Compressed air reaches the guns of a wet blast cabinet through an upright pipe that passes the sloping pan under the work floor. Slurry runs down this pan all day and must not leak out along the pipe.

Datum: the pipe's axis at the pan's wet face; heights in mm.
- Pipe: 21.3 across, with a G1/2 thread, 20.96 across, at each end. It is lowered in from above and must come out the same way.
- Pan: stainless, 4 thick, falling at 33°. Its hole passes an upright cylinder 32 across.
- Rubber 6 thick covers the pan, with a hole 52 across round the axis.
- Room: a pipe union ends 45 below the datum, and an air tee begins 32 above it.
- Any seal must be replaceable from above with the pipe out.
- The joint carries no air pressure. It sees water with glass bead at 40 °C.
- 40 a year.

The pipe must seal and still lift out, so a sleeve is welded into the pan and an O-ring closes on the pipe. The sleeve is turned from 304 bar, 32 mm across and 55 mm long, with a bore of 21.6 mm.

It reaches from 30 mm below the datum to 25 mm above it. On the uphill side the pan climbs 16 x tan 33° = 10 mm, which still leaves 15 mm standing above the steel as a dam.

The O-ring, 21 x 2.5 mm, lies in a groove 25.2 mm across and 3.4 mm wide. Between groove and pipe there is (25.2 − 21.3) / 2 = 1.95 mm, so the cord is squeezed by 22 %. With no pipe in it the ring stands in to 25.2 − 2 x 2.5 = 20.2 mm, so the pipe's lower thread rubs past it: tape the thread before the pipe is lowered in, and fit a new ring whenever the pipe has been out. The groove starts 5.3 mm below the top. Lower down, bead would pack the gap above the ring and grip the pipe. It also stays 6 mm above the highest point of the pan's joint, and 3.4 mm of wall remains behind it.

CAD program (OpenSCAD, mm):

```openscad
// Air sleeve. Its lower end is on z = 0, 30 below the brief's datum; z points up.

$fn = 96;

AIR_PIPE = [21.3, 14.9];
AIR_SLEEVE_D = 32;
AIR_SLEEVE_H = 55;
O_RING_Z = 48;
O_RING_GROOVE = [25.2, 3.4];

d = AIR_PIPE[0] + 0.3;
groove = O_RING_GROOVE[0];
wide = O_RING_GROOVE[1];
chamfer = 0.5;

// Half the section of the sleeve, chamfered at the top.
module section() {
    polygon([
        [d / 2, 0],
        [AIR_SLEEVE_D / 2, 0],
        [AIR_SLEEVE_D / 2, AIR_SLEEVE_H - chamfer],
        [AIR_SLEEVE_D / 2 - chamfer, AIR_SLEEVE_H],
        [d / 2 + chamfer, AIR_SLEEVE_H],
        [d / 2, AIR_SLEEVE_H - chamfer]
    ]);
}

// A hole from z0 to z1.
module bore(d, z0, z1) {
    translate([0, 0, z0])
        cylinder(d = d, h = z1 - z0);
}

module sleeve() {
    difference() {
        rotate_extrude() section();
        bore(groove, O_RING_Z - wide / 2, O_RING_Z + wide / 2);
    }
}

sleeve();
```
